- Closes the gap between a robot's trunk shell and its moving right shoulder.
- Datum: the shoulder's pitch axis for y (backward) and z (up); x is counted outward from the trunk's middle.
- Trunk shell: ends at x = 146 in an egg-shaped opening, roughly 170 mm high and 140 deep. The part continues the shell's curved surface outward.
- Shoulder plate of the frame: outer face at x = 137, M3 threads at y = ±14, z = -62.
- A bracket turns through the opening about the pitch axis; its corners sweep a radius of 44 mm.
- The turning shoulder cover begins at x = 152.
- No load but light knocks. 40 a year.

Only 6 mm lies between the shell's edge and the turning cover. The bezel is therefore a flat plate 4.8 mm thick, from x = 146.2 to 151, which leaves 0.2 mm to the shell and 1 mm to the cover.

Its rim follows the trunk's own surface, narrowing outward, so the shell's curve runs on. Next to the shell it is set in by up to 0.8 mm, a small step that keeps the bezel from standing proud. That free-form edge suits sintered PA12, which needs no tool; it is painted afterwards.

A 90 mm hole passes the bracket with 1 mm to spare at its corners.

The frame's plate lies 9 mm further in, so two 10 mm bosses reach back to it below the hole. The screw heads are sunk 9 mm deep, out of the way of the turning cover, with 5 mm of nylon under them. An M3 x 12 screw then enters the plate by 7 mm.

The part in build123d (millimetres):

```python
"""Armhole bezel right. The origin is in the trunk's middle, 325 below the shoulder's pitch axis; outward is -x."""

import functools
import math
from build123d import *

METRIC = {2: (0.4, 2.4, 3.8, 4.2, 1.5), 2.5: (0.45, 2.9, 4.5, 5, 2), 3: (0.5, 3.4, 5.5, 6, 2.5), 4: (0.7, 4.5, 7, 7.5, 3),
          5: (0.8, 5.5, 8.5, 9.5, 4), 6: (1, 6.6, 10, 11, 5), 8: (1.25, 9, 13, 14, 6)}
SHOULDER_Z = 325


def seat(origin, out, toward):
    """A plane by its origin, the way its normal looks, and the way its x axis points."""
    return Plane(origin, x_dir=toward, z_dir=out)


def polar(r, angle, x=0, y=0):
    return x + r * math.cos(math.radians(angle)), y + r * math.sin(math.radians(angle))


def ring(count, circle, start=None):
    """Hole centres on a circle; without a start, +x lies midway between two."""
    return [polar(circle / 2, (180 / count if start is None else start) + k * 360 / count) for k in range(count)]


X = Vector(1, 0, 0)
TRUNK = [(-6, 131, -117, 92, 74, -109, 107, -60), (60, 137, -120, 98, 77, -111, 111, -62), (130, 140, -123, 104, 80, -113, 113, -63),
         (190, 143, -126, 108, 88, -113, 118, -63), (235, 152, -128, 110, 108, -107, 136, -62), (270, 161, -128, 110, 129, -97, 152, -56),
         (305, 165, -126, 107, 138, -89, 159, -50), (333, 165, -119, 102, 138, -81, 159, -46), (358, 162, -101, 92, 134, -67, 155, -38),
         (367, 158, -84, 87, 129, -61, 151, -34), (378, 149, -56, 80, 118, -53, 141, -29), (392, 112, -47, 68, 84, -43, 104, -23), (404, 77, -45, 57, 56, -36, 71, -19),
         (416, 54, -45, 49, 38, -33, 50, -18), (432, 45, -45, 45, 32, -32, 42, -17), (461, 45, -45, 45, 32, -32, 42, -17)]
ARMHOLE_X = (146, 151)
SHOULDER_PLATE_X = (127, 137)
BEZEL_SCREWS = [(-14, -62), (14, -62)]  # y, z from the shoulder


def outline(*corners):
    """A polygon through (x, y) or (x, y, corner radius)."""
    points, arcs = [Vector(c[0], c[1]) for c in corners], []
    for k, c in enumerate(corners):
        p, r = points[k], c[2] if len(c) > 2 else 0
        u, v = (points[k - 1] - p).normalized(), (points[(k + 1) % len(points)] - p).normalized()
        half = math.acos(max(-1, u.dot(v))) / 2
        arcs.append((p + u * (r / math.tan(half)), p + (u + v).normalized() * (r / math.sin(half) - r), p + v * (r / math.tan(half))) if r else (p, None, p))
    return closed(arcs)


def closed(arcs):
    edges = []
    for (a, middle, b), following in zip(arcs, arcs[1:] + arcs[:1]):
        if middle is not None:
            edges.append(Edge.make_three_point_arc(a, middle, b))
        if (following[0] - b).length > 1e-6:
            edges.append(Edge.make_line(b, following[0]))
    return Face(Wire(edges))


def disc(d, at=(0, 0)):
    return Face(Wire.make_circle(d / 2, Plane((*at, 0))))


ADD = Mode.ADD
CUT = Mode.SUBTRACT
SIDE, FRONT, TOP = Plane.YZ, Plane.XZ, Plane.XY  # sketches in (y, z), (x, z), (x, y)


def pad(sketch, plane, a, b, mode=ADD):
    """Extrudes a sketch, or several, between two levels above the plane."""
    faces = sketch if isinstance(sketch, list) else [sketch]
    extrude([f.moved(plane.offset(min(a, b)).location) for f in faces], abs(b - a), dir=plane.z_dir, mode=mode)


def along_x(sketch, a, b, mode=ADD):
    pad(sketch, SIDE, a, b, mode)


def turn(profile, plane=TOP, at=((0, 0),), mode=ADD):
    """Revolves a profile of (diameter, z) or (diameter, z, corner radius) about the plane's normal, at each point."""
    half = outline(*[(p[0] / 2, *p[1:]) for p in profile]).moved(FRONT.location)
    with BuildPart() as feature:
        revolve(half, Axis.Z)
    add([feature.part.moved(plane.location * Pos(*p)) for p in at], mode=mode)


def facing(axis, level):
    """The plane at that level whose normal is the axis, and a function that brings a sketch's points onto it."""
    base = SIDE if axis.X else FRONT if axis.Y else TOP
    plane = seat(Vector(*map(abs, axis)) * level, axis, base.x_dir)
    return plane, lambda points: [(u, v * plane.y_dir.dot(base.y_dir)) for u, v in points]


def holes(axis, level, points, profile):
    """Holes into the face that looks along the axis; the profile is (diameter, depth) from the mouth in."""
    plane, onto = facing(axis, level)
    turn([(0, -profile[0][1]), *[(d, -depth) for d, depth in profile], (0, -profile[-1][1])], plane, onto(points), CUT)


def plain(d, depth):
    return [(d, 0), (d, depth)]


def sunk(size, head, depth):
    """A clearance hole, counterbored for the head."""
    _, clear, _, wide, _ = METRIC[size]
    return [(wide, 0), (wide, head), (clear, head), (clear, depth)]


def evened(rows, count):
    """Rows at even steps, on curves that pass through the given ones and never overshoot them."""
    steps = [math.hypot(b[0] - a[0], max(abs(v - u) for u, v in zip(a[1:], b[1:]))) for a, b in zip(rows, rows[1:])]
    rates = [[(v - u) / h for u, v in zip(a, b)] for a, b, h in zip(rows, rows[1:], steps)]
    slopes = [rates[0], *([2 * p * q / (p + q) if p * q > 0 else 0 for p, q in zip(a, b)] for a, b in zip(rates, rates[1:])), rates[-1]]
    out = []
    for i in range(count):
        s, k = i * sum(steps) / (count - 1), 0
        while k < len(steps) - 1 and s > steps[k]:
            s, k = s - steps[k], k + 1
        t, h = s / steps[k], steps[k]
        out.append([(1 + 2 * t) * (1 - t) ** 2 * a + t * (1 - t) ** 2 * h * p + t * t * (3 - 2 * t) * b + t * t * (t - 1) * h * q
                    for a, b, p, q in zip(rows[k], rows[k + 1], slopes[k], slopes[k + 1])])
    return out


def lofted(sections):
    return Solid.make_loft(sections)


def trunk_section(z, half, front, back, crease_x, crease_y, flank_x, flank_y):
    side = [(crease_x, crease_y), (flank_x, flank_y), (half, 0), (0.95 * half, 0.42 * back), (0.76 * half, 0.76 * back), (0.41 * half, 0.95 * back)]
    breast = [(-crease_x, crease_y), (-0.55 * crease_x, front + 0.24 * (crease_y - front)), (0, front)]
    curves = [*side, (0, back), *[(-x, y) for x, y in reversed(side)]], [*breast, *[(-x, y) for x, y in reversed(breast[:2])]]
    return Wire([Edge.make_spline([Vector(x, y, z) for x, y in curve], parameters=list(range(len(curve)))) for curve in curves])


@functools.cache
def trunk_body(less=0):
    """The trunk from the waist to the top of the neck; with less, the room inside."""
    rows = [(z - less * (z > 340 or z < 0) + 2 * less * (z > 460), half - less, front + less, back - less, cx - 0.6 * less, cy + less, fx - less, fy + 0.4 * less)
            for z, half, front, back, cx, cy, fx, fy in TRUNK]
    return lofted([trunk_section(*row) for row in evened(rows, 34)])


def armhole_rim(x, level):
    """The trunk's outline at x, drawn at that level."""
    wire = section(trunk_body(), SIDE.offset(x), mode=Mode.PRIVATE).face().outer_wire()
    spokes = [wire @ (k / 1000) - Vector(x, 0, SHOULDER_Z) for k in range(1000)]
    picked = [min(spokes, key=Vector(0, *way).get_angle) for way in ring(48, 2)]
    return Wire([Edge.make_spline([p + Vector(level, 0, SHOULDER_Z) for p in picked], periodic=True)])


side = -1

inner, outer = ARMHOLE_X[0] + 0.2, ARMHOLE_X[1]
points = [(y, z + SHOULDER_Z) for y, z in BEZEL_SCREWS]
with BuildPart() as bezel:
    add(lofted([armhole_rim(inner + 0.8, side * inner), armhole_rim(outer, side * outer)]))
    along_x([disc(10, p) for p in points], side * SHOULDER_PLATE_X[1], side * (inner + 1))
    holes(X * side, side * outer, [(0, SHOULDER_Z)], plain(90, 6))
    holes(X * side, side * outer, points, sunk(3, 9, outer - SHOULDER_PLATE_X[1]))

result = bezel.part
```
